This shaft carries the turning half of a drone motor. Heights are from the lower bearing's bottom face, in mm.

Two ball bearings with 12 mm bores sit at 0 to 8 and 32 to 40, with a spacer between their inner rings and a 1 mm shim above, up to 41. The motor's bell has a 12.00 bore from 41 to 50 and stays fixed to the shaft. On the bell's top sits the propeller's holder, centred by an 18.00 bore 4 deep. The holder is screwed to the bell, so the shaft passes no drive torque.

From below, an M5 screw with a 15 x 1 washer must clamp inner rings, spacer and shim against the bell. The rotor pulls upward with up to 216 N at 4,000 rpm. The shaft must slide through the bearings by hand at assembly. Spray reaches it. We build 800 a year.

The upward pull decides the form. A head of 17.96 mm, 3 mm high, sits on top of the bell, so the bell pushes against it and the press fit does not have to hold the lift. The same head centres the propeller's holder.

Below it the shaft is 12.04 mm through the bell, a press of 0.04 mm, and tapers over the shim's height to 11.99 mm, which slides through both bearings. It stops 0.3 mm short of the lower bearing's face. The washer therefore lands on the inner ring and clamps the whole stack; a flush shaft could bottom on it first. An M5 thread 10 mm deep takes the screw, whose core sees about 15 MPa from the lift.

All diameters are turned in one chucking, so that bearings, bell and holder run true together. I choose 303 stainless, which cuts cleanly and stands the spray.

CAD program (FreeCAD, mm):

```python
"""Rotor shaft."""

import FreeCAD as App
import Part
from FreeCAD import Vector

PZ = Vector(0, 0, 1)
PITCH = {3: 0.5, 4: 0.7, 5: 0.8, 6: 1.0, 10: 1.0}  # ISO metric coarse; M10 is fine
LEAD_IN = 0.5
MOTOR_H = 50
COLUMN_H = 40
SHAFT_D = 12
SHIM_T = 1
SHAFT_HEAD_D = 18
SHAFT_HEAD_H = 3
SHAFT_END = 0.3  # stops short, so that its screw clamps shim, inner rings and spacer to the bell
JOURNAL_D = SHAFT_D - 0.01


def blind_tap(d, at, along, depth):
    thread = Part.makeCylinder(d / 2, depth, at, along)
    drill = Part.makeCylinder((d - PITCH[d]) / 2, depth + 3 * PITCH[d], at, along)
    return thread.fuse(drill)


def turned(points):
    """Revolves an outline of (radius, z) about z."""
    outline = Part.makePolygon([Vector(r, 0, z) for r, z in [*points, points[0]]])
    return Part.Face(outline).revolve(Vector(0, 0, 0), PZ, 360)


BELL_UNDER = COLUMN_H + SHIM_T
SHAFT_PRESS, SHAFT_THREAD = 0.04, 10
SHAFT_OUTSIDE = [(SHAFT_D / 2 - LEAD_IN, SHAFT_END), (JOURNAL_D / 2, SHAFT_END + LEAD_IN), (JOURNAL_D / 2, COLUMN_H), ((SHAFT_D + SHAFT_PRESS) / 2, BELL_UNDER),
                 ((SHAFT_D + SHAFT_PRESS) / 2, MOTOR_H), (SHAFT_HEAD_D / 2 - 0.02, MOTOR_H), (SHAFT_HEAD_D / 2 - 0.02, MOTOR_H + SHAFT_HEAD_H - LEAD_IN),
                 (SHAFT_HEAD_D / 2 - 0.02 - LEAD_IN, MOTOR_H + SHAFT_HEAD_H)]

shaft = turned([(0, SHAFT_END), *SHAFT_OUTSIDE, (0, MOTOR_H + SHAFT_HEAD_H)])
shaft = shaft.cut(blind_tap(5, Vector(0, 0, SHAFT_END), PZ, SHAFT_THREAD)).removeSplitter()

result = shaft
Part.show(result)
```
